The bottle end of a drinking hose carries this socket, which takes a plug on the bottle's cap. Heights run from its open face.

- Plug: 12.6 mm across up to 5.8, coned to 9.6 mm at 8.4, tip at 16.5. Its O-ring (1.5 mm cord on a 7.6 mm root) lies at 11.5. It must turn freely.
- Latch: a plate 14.9 × 2.4 mm, underside at 2.0, sliding 1.6 mm across the axis. Its side hooks are 0.7 mm proud, with their backs 0.95 mm past the axis. Its button, 16.2 mm wide, rests 12 mm out and needs a stop.
- Spring: 5 mm across, 5.6 mm long, at height 8.1, outer end 12.8 mm out.
- A 5.5 mm tube slides through a 5.3 × 1.5 O-ring, kept in by a snapped bush, 9.36 × 1.5 mm.
- Hose: 9.5 × 7 mm.
- 50 N pull, 0.2 bar, outdoors.
- 100,000 a year; no collapsing cores.

Acetal suits a piece that has to slide, snap and keep its bores true. The bore follows the plug with 0.15 mm a side and squeezes its O-ring by 23%.

Beyond the plug's tip, a 7.9 mm gland squeezes the tube's O-ring by 20%. The bush snaps past a 9.0 mm lip, which catches it 0.18 mm a side and is shallow enough to strip off the core.

The latch slides in a 15.2 × 2.8 mm slot. A window on each side catches its hooks. When pressed, the button sinks into a hood with a 1.6 mm wall. Inside it a boss seats the spring and ends 10.4 mm from the axis, so it stops the button after 1.6 mm.

The barb is 14 mm long. Its 6.8 mm tip starts inside the hose, and a 9 mm ridge then stretches the bore by 29%. Its own bore is 5.8 mm at the tip, so the tube passes.

Two side slides form hood, slot and shank. The hose's 50 N grip needs a pull test.

The model, in FreeCAD:

```python
"""Socket."""

import math

import FreeCAD as App
import Part
from FreeCAD import Vector

DRAFT = 0.6
RING_GROOVE_W = 2.1
HOSE_D = 9.5
BARB_D = 8
BARB_RIDGE_D = 9
BARB_NOSE_D = 7.6
BARB_CONE = 6
BARB_TIP_D, BARB_LEAD, BARB_BORE = 6.8, 1, 5.8  # the tip starts inside the hose's bore
SOCKET_L = 35.5
SOCKET_D = 14.4
SOCKET_BODY_L = 21.5
SOCKET_SHOULDER = 2
HEAD_D, HEAD_H, SLOT_W, SLOT_Z, SLOT_H = 20.5, 7, 15.2, 1.8, 2.8
HOOD_W, HOOD_Y, HOOD_Z, HOOD_WALL, HOOD_FLOOR_Y = 20, 12.5, 3.5, 1.6, 2
WINDOW_X, WINDOW_Y, WINDOW_W, WINDOW_L = SLOT_W / 2 + 0.2, -2.6, 1.4, 3.4
PLUG_D = 12.6
PLUG_L = 16.5
PLUG_STEP_Z = 5.8
PLUG_STEP_L = 2.6
PLUG_PLAY = 0.15
NOSE_D = 9.6
NOSE_CONE = 1.8
GLAND_D, BUSH_SEAT_D, BUSH_LIP, BUSH_RAMP, BUSH_T = 7.9, 9.4, 0.2, 0.25, 1.5  # the seats of the 5.5 mm tube's O-ring and of the bush that shuts it in
PLAY = 0.2
BUSH_Z = PLUG_L + PLAY
GLAND_Z = BUSH_Z + BUSH_T + RING_GROOVE_W / 2
LATCH_TRAVEL = 1.6
BUTTON_Y = 12
LATCH_SPRING_D = 5
LATCH_SPRING_L = 5.6
LATCH_SPRING_Y = 7.2
LATCH_SPRING_Z = 8.1


def turned(outline):
    """Revolves an outline of (diameter, height) about the z axis."""
    points = [Vector(0, d / 2, z) for d, z in outline]
    face = Part.Face(Part.makePolygon(points + points[:1]))
    return face.revolve(Vector(0, 0, 0), Vector(0, 0, 1), 360)


def barb(root, tip):
    """The outline of a hose barb from its root to its tip."""
    return [(BARB_D, root), (BARB_D, tip - BARB_CONE - 0.4), (BARB_RIDGE_D, tip - BARB_CONE - 0.3),
            (BARB_RIDGE_D, tip - BARB_CONE), (BARB_NOSE_D, tip - BARB_LEAD), (BARB_TIP_D, tip)]


def d_shape(width, foot, y, depth):
    """The drafted block of the button's hood: square below, round above."""
    inset = abs(depth) * math.tan(math.radians(DRAFT))
    wires = []
    for w, f, y_wire in [(width, foot, y), (width - 2 * inset, foot + inset, y - depth)]:
        left, right = Vector(-w / 2, y_wire, HOOD_Z), Vector(w / 2, y_wire, HOOD_Z)
        top = Vector(0, y_wire, HOOD_Z + w / 2)
        foot_left, foot_right = Vector(-w / 2, y_wire, f), Vector(w / 2, y_wire, f)
        wires.append(Part.Wire([
            Part.LineSegment(left, foot_left).toShape(),
            Part.LineSegment(foot_left, foot_right).toShape(),
            Part.LineSegment(foot_right, right).toShape(),
            Part.Arc(right, top, left).toShape(),
        ]))
    return Part.makeLoft(wires, True)


def drafted_block(width, height, length):
    """A block along the y axis, width by height at y = 0, which narrows by the draft."""
    inset = length * math.tan(math.radians(DRAFT))
    x, z = width / 2, height / 2
    return Part.makeWedge(-x, 0, -z, -z + inset, -x + inset, x, length, z, z - inset, x - inset)


def bush_rim(d, z=0):
    """The outline of the bush's rim and of its seat, with a ramp at each end."""
    return [(d - 2 * BUSH_LIP, z), (d, z + BUSH_RAMP), (d, z + BUSH_T - BUSH_RAMP), (d - 2 * BUSH_LIP, z + BUSH_T)]


def socket_hollow():
    """Beyond the plug's tip the 5.5 mm tube's O-ring lies behind a bush, which snaps past a lip, so the tube stays with the hose when the coupling is parted"""
    mouth, bore, step = PLUG_D + 2 * PLUG_PLAY, NOSE_D + 2 * PLUG_PLAY, PLUG_STEP_Z + PLAY
    lip, low, high = BUSH_SEAT_D - 2 * BUSH_LIP, GLAND_Z - RING_GROOVE_W / 2, GLAND_Z + RING_GROOVE_W / 2
    hollow = turned([(0, 0), (mouth + 1, 0), (mouth + 0.04, 0.7), (mouth - 0.08, step), (bore + 0.07, step + PLUG_STEP_L), (bore - 0.07, PLUG_L - NOSE_CONE + 0.4),
                     (lip, BUSH_Z - 0.5), *bush_rim(BUSH_SEAT_D, BUSH_Z), (GLAND_D + 0.4, low), (GLAND_D, low + 0.3),
                     (GLAND_D, high - 0.4), (GLAND_D - 0.5, high), (BARB_BORE + 0.35, high + 0.05), (BARB_BORE, SOCKET_L), (0, SOCKET_L)])
    # windows for the latch's hooks
    window = drafted_block(WINDOW_W, WINDOW_L, SLOT_Z + SLOT_H - 0.1).rotated(Vector(0, 0, 0), Vector(1, 0, 0), 90)
    windows = [window.translated(Vector(x, WINDOW_Y, 0)) for x in (WINDOW_X, -WINDOW_X)]
    return hollow.multiFuse(windows)


head = turned([(0, 0), (HEAD_D - 1, 0), (HEAD_D, 0.5), (HEAD_D, HEAD_H - 0.8), (HEAD_D - 1.4, HEAD_H - 0.1), (0, HEAD_H + 0.1)])
hood = d_shape(HOOD_W, 0, 0, -HOOD_Y)
hood_hollow = d_shape(HOOD_W - 2 * HOOD_WALL, SLOT_Z - 0.3, HOOD_Y, HOOD_Y - HOOD_FLOOR_Y)
body = turned([(0, SLOT_Z + 1), (SOCKET_D, SLOT_Z + 1), (SOCKET_D, SOCKET_BODY_L - SOCKET_SHOULDER),
               (HOSE_D + 1, SOCKET_BODY_L - 0.1), *barb(SOCKET_BODY_L, SOCKET_L), (0, SOCKET_L)])
# the spring's boss, which also stops the button
boss = drafted_block(LATCH_SPRING_D + 3, LATCH_SPRING_D + 3.6, BUTTON_Y - LATCH_TRAVEL - HOOD_FLOOR_Y)
boss.translate(Vector(0, HOOD_FLOOR_Y, LATCH_SPRING_Z + 0.2))
spring_seat_r = LATCH_SPRING_D / 2 + PLAY
spring_seat = Part.makeCone(
    spring_seat_r,
    spring_seat_r + LATCH_SPRING_L * math.tan(math.radians(DRAFT)),
    LATCH_SPRING_L,
    Vector(0, LATCH_SPRING_Y, LATCH_SPRING_Z),
    Vector(0, 1, 0),
)

# the latch's slot is narrowest in the middle and widens towards both ends
slot_spread = 2 * HOOD_Y * math.tan(math.radians(DRAFT))
half_slot = drafted_block(SLOT_W + slot_spread, SLOT_H + slot_spread, HOOD_Y)
half_slot.translate(Vector(0, -HOOD_Y, SLOT_Z + SLOT_H / 2))

result = (
    head.fuse(hood)
    .cut(hood_hollow)
    .fuse(body)
    .fuse(boss)
    .cut(spring_seat)
    .cut(half_slot)
    .cut(half_slot.rotated(Vector(0, 0, 0), Vector(0, 0, 1), 180))
    .cut(socket_hollow())
    .removeSplitter()
)
Part.show(result)
```
